Ten blocks a year are needed to hold a counterweight tube, with its drive, to the side of a boom. From the tube's axis, the boom plate's face lies 34.65 mm inboard and is 33.4 mm wide, with two countersunk M4 holes 18 mm apart. The tube's end flange lies against the block's rear face, with M3 holes 18 mm inboard at ±10 and 12 mm outboard at ±12.5. A 22 mm motor passes through on the axis, and a position switch, M5 × 0.5, 19 mm inboard; its thread allows a block up to 14.8 mm thick. A folded cover surrounds the block, with inner faces 16.8 mm from the axis on three sides and a 1.5 mm bend radius. Its screw holes lie 11 mm inboard and 7 mm outboard. The tube's weight bends the joint with 1.3 N m.

The weight tries to turn the block on the boom plate. Two M4 screws 18 mm apart resist with 1.3 / 0.018 = 72 N each, sideways, which M4 takes easily.

The part has holes in four directions and small numbers, so it is milled from 6061. At 12.7 mm thick it leaves the switch 2 mm of spare thread and gives the edge threads metal on both sides.

The block is 33.4 mm wide and ends 16.6 mm outboard of the axis, so the cover slips over with 0.1 to 0.2 mm of room. Its outer corners have a 2 mm radius to clear the cover's bends. A 22.5 mm bore passes the motor and leaves over 5 mm of wall. The switch screws straight into the block, where its depth can be set before a nut locks it. The cover's screws also find their threads here.

The model, in CadQuery:

```python
"""Boom block."""

import cadquery as cq

SHEET = 1.21
T6 = 6.35
T13 = 12.7
PITCH = {3: 0.5, 4: 0.7}
SPINDLE_MOTOR = (22, 52)
SWITCH_D = 5
BOOM_Y = 122
WEIGHT_Y = 163
BOOM_H = 33.4
COVER_Y = 181
COVER_SCREW_DEPTHS = (11, 29)

BLOCK_SIDE_HOLES = (-9, 9)
RIM_HOLES = [(x, y) for x, y in ((10, 18), (12.5, -12)) for x in (-x, x)]
SWITCH_HOLE = [(0, 19)]
COVER_HOLES = [WEIGHT_Y - COVER_Y + depth for depth in COVER_SCREW_DEPTHS]


def tap(point, x_dir, d, depth):
    """A blind thread, drilled three pitches deeper."""
    core, drilled = d - PITCH[d], depth + 3 * PITCH[d]
    return (
        cq.Workplane(cq.Plane(origin=point, xDir=x_dir, normal=(0, 0, 1)))
        .polyline([
            (0, 0),
            (d / 2, 0),
            (d / 2, -depth),
            (core / 2, -depth),
            (core / 2, -drilled),
            (0, -drilled - 0.3 * core),
        ])
        .close()
        .revolve(360, (0, 0), (0, 1))
    )


inner, outer, h = WEIGHT_Y - BOOM_Y - T6, WEIGHT_Y - COVER_Y + SHEET + 0.2, BOOM_H / 2
piece = (
    cq.Workplane("XY")
    .center(0, (inner + outer) / 2)
    .rect(2 * h, inner - outer)
    .extrude(T13)
    .edges("|Z")
    .edges("<Y")
    .fillet(2)
    .faces(">Z")
    .workplane(origin=(0, 0, T13))
    .hole(SPINDLE_MOTOR[0] + 0.5)
    .pushPoints(RIM_HOLES)
    .hole(3)
    .pushPoints(SWITCH_HOLE)
    .hole(SWITCH_D)
)
for x in BLOCK_SIDE_HOLES:
    piece = piece.cut(tap((x, inner, T13 / 2), (1, 0, 0), 4, 9))
for s in (-1, 1):
    piece = piece.cut(tap((s * h, COVER_HOLES[1], T13 / 2), (0, -s, 0), 3, 6))
piece = piece.cut(
    cq.Workplane("YZ", origin=(-h, COVER_HOLES[0], T13 / 2)).circle(3 / 2).extrude(2 * h)
)

result = piece
```
